The follower carriage on a linear axis's flank has no drive; an angle plate pulls it along and may put 2,500 N on it. With the beam's outer face as zero and outward positive, its two runner blocks, 34 wide, end at -14, centred at ±72 along the travel with M4 threads on 26 × 26, and the way out is a slot 22 wide in a 4 mm wall, with room behind it for 21 to each side of the slot's middle. A steel cover strip, 35 wide, lies on that face and has to pass through the carriage lifted by 5.5; the plate lands at +18 with eight M5 fixings, 65 apart in two rows 45 apart, and two 8 mm dowels on a diagonal, 50 apart along the travel and 26 across; strip guides screw to both ends, 230 apart, with M3 screws at ±23.5 across on +6 and at ±4.5 across on 0. Chips are about, and 150 carriages are built a year.

Foot, neck, table and strip channel all run the full length, so one extrusion in 6063-T6 makes them together. Only its two faces, its shoulder and the holes are machined.

The neck is 17 wide, 2.5 mm clear of the slot on each side. The foot is 40 wide, and its 3 mm shoulder lines up the two runner blocks. The table is 60 wide and starts 1 mm off the beam.

The channel, 37 × 3, leaves a floor of 3.5 mm between neck and table. With 2,500 N pulling outward at the fixings, 14 mm from the neck, each side of it sees 1,250 × 14 / (200 × 3.5² / 6) = 43 MPa, with the screw holes taken off.

The runner screws go in from the face through 7.5 mm holes that cross the channel. They sit 13 mm off the middle, behind the wall beside the slot, so they are tightened before the carriage slides onto the beam and the strip is threaded. Two T-slots take loose M5 nuts, and M5 threads in their floors take the plate's fixed pattern. The dowel holes are blind and end 2 mm above the channel.

The part in CadQuery (millimetres):

```python
"""Side carriage. z is 0 on the beam's outer face and runs outward. FRONT_Y, which is that face, and SIDE_RAIL_Y, the seat of the
guide rail, count from the middle of the axis's main beam instead, with outward negative."""

from math import radians, tan
import cadquery as cq

X = cq.Vector(1, 0, 0)
Z = cq.Vector(0, 0, 1)
PITCH = {3: 0.5, 4: 0.7, 5: 0.8, 6: 1}
CORE = {3: 2.5, 4: 3.3, 5: 4.2, 6: 5}
CLEAR = {3: 3.4, 4: 4.5, 5: 5.5, 6: 6.6}
DRILL_POINT, FLAT_BOTTOM = 140, 180
EDGE_R = 0.5


class Holes:
    """A pattern of like holes. Counterbore, thread and reamed are (diameter, depth) from the mouth; point is the drill's angle."""

    def __init__(self, name, at, into, d, depth, counterbore=None, thread=None, reamed=None, point=DRILL_POINT):
        self.name, self.at, self.into = name, at, into
        self.d, self.depth, self.point = d, depth, point
        self.counterbore, self.thread, self.reamed = counterbore, thread, reamed

    @property
    def tip(self):
        return self.depth + self.d / 2 * tan(radians(90 - self.point / 2))


def tapped(name, at, into, size, depth):
    return Holes(name, at, into, CORE[size], depth + 2 * PITCH[size], thread=(size, depth))


def reamed(name, at, into, d, depth, beyond=1, point=DRILL_POINT):
    return Holes(name, at, into, d - 0.2, depth + beyond, reamed=(d, depth), point=point)


def both(v):
    return (-v, v)


def row(count, pitch):
    return [(k - (count - 1) / 2) * pitch for k in range(count)]


MAIN_W = 80
SIDE_W = 50
BACK_Y = MAIN_W / 2
FRONT_Y = -BACK_Y - SIDE_W


class GUIDE_15:
    """A catalogue ball guide to ISO 12090-1."""
    height = 24
    block_w = 34
    grid = (26, 26)


SHOULDER_H = 3  # of the datum edge under the carriage, which lines up its two runner blocks
SIDE_RAIL_Y = -52
CHANNEL_UNDER, CHANNEL_OVER, CHANNEL_BESIDE = 1, 2, 1  # room round the lifted strip


class SIDE:
    """A slot of the beam, with its strip and the sizes that lead the strip through its carriage."""
    strip_w = 35
    lift = 5.5
    ramp_screw = (4.5, 0)  # y, z


TABLE_L = 230
TABLE_GAP = 1
GRID_X = row(4, 65)
DOWEL_DEPTH = 8
DOWEL_D = 8
SIDE_TABLE_W, SIDE_TABLE_H = 60, 18
TABLE_SLOT, TABLE_SLOT_Y = (5.5, 1.8, 9, 6), 22.5
SIDE_BLOCK_X, ACCESS_D, SIDE_DOWEL_X = 72, 7.5, 25
SIDE_NECK_W, SIDE_FOOT_W, SIDE_FOOT_TOP, SIDE_SEAT_Z = 17, 40, -5, -9
SIDE_FOOT_Z = FRONT_Y - SIDE_RAIL_Y + GUIDE_15.height
SIDE_CAP_SCREW_Y, SIDE_CAP_SCREW_Z = 23.5, 6
INNER_EDGES = "|X and (not(<Z or >Z))"


def symmetric(half):
    return half + [(-u, v) for u, v in reversed(half)]


def bar(corners, y=0, z=0):
    """A bar as long as the table, with its section's corners counted from (y, z)."""
    return cq.Workplane("YZ", origin=(-TABLE_L / 2, y, z)).polyline(corners).close().extrude(TABLE_L)


def t_slot(mouth, lip, room, depth, y, z):
    """A cutter for a T-slot whose mouth lies at (y, z) and opens toward +z."""
    return (
        bar(symmetric([(room / 2, -depth), (room / 2, -lip), (mouth / 2, -lip), (mouth / 2, 2)]), y, z)
        .edges(INNER_EDGES).fillet(0.3)
        .edges("|X and <Z").fillet(EDGE_R)
    )


def drill(body, *patterns):
    for holes in patterns:
        profile, depth = [(0, 0)], 0
        for d, end in filter(None, (holes.counterbore, holes.thread, holes.reamed, (holes.d, holes.depth))):
            profile, depth = profile + [(d / 2, depth), (d / 2, end)], end
        tool = cq.Workplane("XZ").polyline(profile + [(0, holes.tip)]).close().revolve(360, (0, 0), (0, 1)).val()
        for point in holes.at:
            body = body.cut(tool.moved(cq.Plane(origin=point, normal=holes.into).location))
    return body


def block_grid(guide, centres):
    return [(c + x, y) for y in both(guide.grid[1] / 2) for c in centres for x in both(guide.grid[0] / 2)]


def carriage_end_holes(slot, cap_screw, size, depth):
    return [tapped(name, [(s * TABLE_L / 2, v, z) for v in both(y)], X * -s, d, deep) for s in both(1)
            for name, (y, z), d, deep in (("cap screws", cap_screw, size, depth), ("ramp screws", slot.ramp_screw, 3, 7))]


def load_dowels(places, face):
    return reamed("holes for the load's ISO 2338 dowels", [(x, y, face) for x, y in places], Z * -1, DOWEL_D, DOWEL_DEPTH, 0.5, FLAT_BOTTOM)


SIDE_BOLT_XY = block_grid(GUIDE_15, both(SIDE_BLOCK_X))
SIDE_TOP_HOLES = [Holes("runner block screws", [(x, y, SIDE_TABLE_H) for x, y in SIDE_BOLT_XY], Z * -1, CLEAR[4], SIDE_TABLE_H - SIDE_FOOT_Z + 0.5,
                        counterbore=(ACCESS_D, SIDE_TABLE_H - SIDE_SEAT_Z)),
                  load_dowels([(s * SIDE_DOWEL_X, s * GUIDE_15.grid[1] / 2) for s in both(1)], SIDE_TABLE_H),
                  tapped("load holes", [(x, y, SIDE_TABLE_H - TABLE_SLOT[3]) for y in both(TABLE_SLOT_Y) for x in GRID_X], Z * -1, 5, 13)]
SIDE_EDGE_HOLES = carriage_end_holes(SIDE, (SIDE_CAP_SCREW_Y, SIDE_CAP_SCREW_Z), 3, 7)


def side_carriage_body():
    """The finished table, neck and foot, before drilling."""
    foot, neck, edge = SIDE_FOOT_W / 2, SIDE_NECK_W / 2, SIDE_TABLE_W / 2
    body = bar(symmetric([(foot, SIDE_FOOT_Z), (foot, SIDE_FOOT_TOP), (neck, SIDE_FOOT_TOP), (neck, TABLE_GAP),
                          (edge, TABLE_GAP), (edge, SIDE_TABLE_H)])).edges(INNER_EDGES).fillet(EDGE_R)
    shoulder = (
        cq.Workplane(origin=(0, GUIDE_15.block_w / 2, SIDE_FOOT_Z - SHOULDER_H))
        .box(TABLE_L, foot - GUIDE_15.block_w / 2, SHOULDER_H + 2, centered=(True, False, False))
        .edges("|X and <Z").fillet(EDGE_R)
    )
    strip_channel = (
        cq.Workplane(origin=(0, 0, SIDE.lift - CHANNEL_UNDER))
        .box(TABLE_L, SIDE.strip_w + 2 * CHANNEL_BESIDE, CHANNEL_UNDER + CHANNEL_OVER, centered=(True, True, False))
        .edges("|X").fillet(1)
    )
    body = body.union(shoulder).cut(strip_channel)
    for y in both(TABLE_SLOT_Y):
        body = body.cut(t_slot(*TABLE_SLOT, y, SIDE_TABLE_H))  # for DIN 562 M5 nuts
    return body


result = drill(side_carriage_body(), *SIDE_TOP_HOLES, *SIDE_EDGE_HOLES)
```
